An air cylinder on a hand-guided gripper faces the operator and needs a smooth cover over its front. Its body is 96 mm square and lies level, from 378 mm to the left of its trunnion axis, the datum, to 16 mm to the right. Top and bottom each have two M5 threads, 8 mm deep, at 70 and 320 mm to the left and 20 mm behind the axis. The trunnions stick out above and below with 30 mm shoulders. Air ports leave the back at 50 and 356 mm to the left. The cover swings with the cylinder and takes bumps from panels and knees; 60 are wanted each year.

The threads are in the top and bottom, so a channel that slides on from the front reaches all four and leaves the back open for the ports. It rides on a tool that is steered by hand, so I choose 1.52 mm 5052 aluminium, laser-cut and folded twice. The body behind it takes the bumps.

The flanges stand 96 mm apart and lie on the body, so the screws don't pull them in. They reach 81 mm back from the front, which leaves about 9 mm of metal behind the 5.5 mm holes.

The front sheet runs from 376 mm left of the axis to the axis itself. The flanges are shorter, from 348 to 36 mm, and so stop 21 mm short of the trunnions' shoulders.

The front sheet stands 1.52 mm proud of the body, and square corners on it would catch knees and scratch panels. So its four corners are rounded to 5 mm, and all the cover's edges are deburred before it is folded.

CAD program (OpenSCAD, mm):

```openscad
// Cylinder guard. x from the trunnion; z runs back from the guard's front.

$fn = 96;
eps = 0.01;

T1 = 1.52;
TURN_W = 96;
GUARD_X = [-376, -348, -36, 0];
GUARD_SCREWS = [[-320, 20], [-70, 20]];

x0 = GUARD_X[0];
x1 = GUARD_X[1];
x2 = GUARD_X[2];
x3 = GUARD_X[3];
flat = TURN_W / 2 - T1;
bend_z = 2 * T1;  // axis of the bends, with an inner radius of T1
flange_h = 78;

// A block between the flanges, its lower corners rounded about the bend axes.
module bend_block(r, top) {
    hull() {
        for (side = [-1, 1])
            translate([side * flat, bend_z]) circle(r);
        translate([-flat - r, bend_z]) square([2 * (flat + r), top - bend_z]);
    }
}

module channel() {
    translate([x1, 0, 0]) rotate([90, 0, 90])
        linear_extrude(x2 - x1)
            difference() {
                bend_block(2 * T1, bend_z + flange_h);
                bend_block(T1, bend_z + flange_h + eps);
            }
}

module front() {
    // knees and panels meet these corners; deburr all edges
    linear_extrude(T1)
        offset(r = 5) offset(delta = -5)
            translate([x0, -flat]) square([x3 - x0, 2 * flat]);
}

module cut_holes(d, spots) {
    for (spot = spots)
        translate([spot[0], 0, bend_z + flat + spot[1]])
            rotate([90, 0, 0])
                cylinder(d = d, h = TURN_W + 2 * T1 + 2 * eps, center = true);
}

difference() {
    union() {
        front();
        channel();
    }
    cut_holes(5.5, GUARD_SCREWS);
}
```
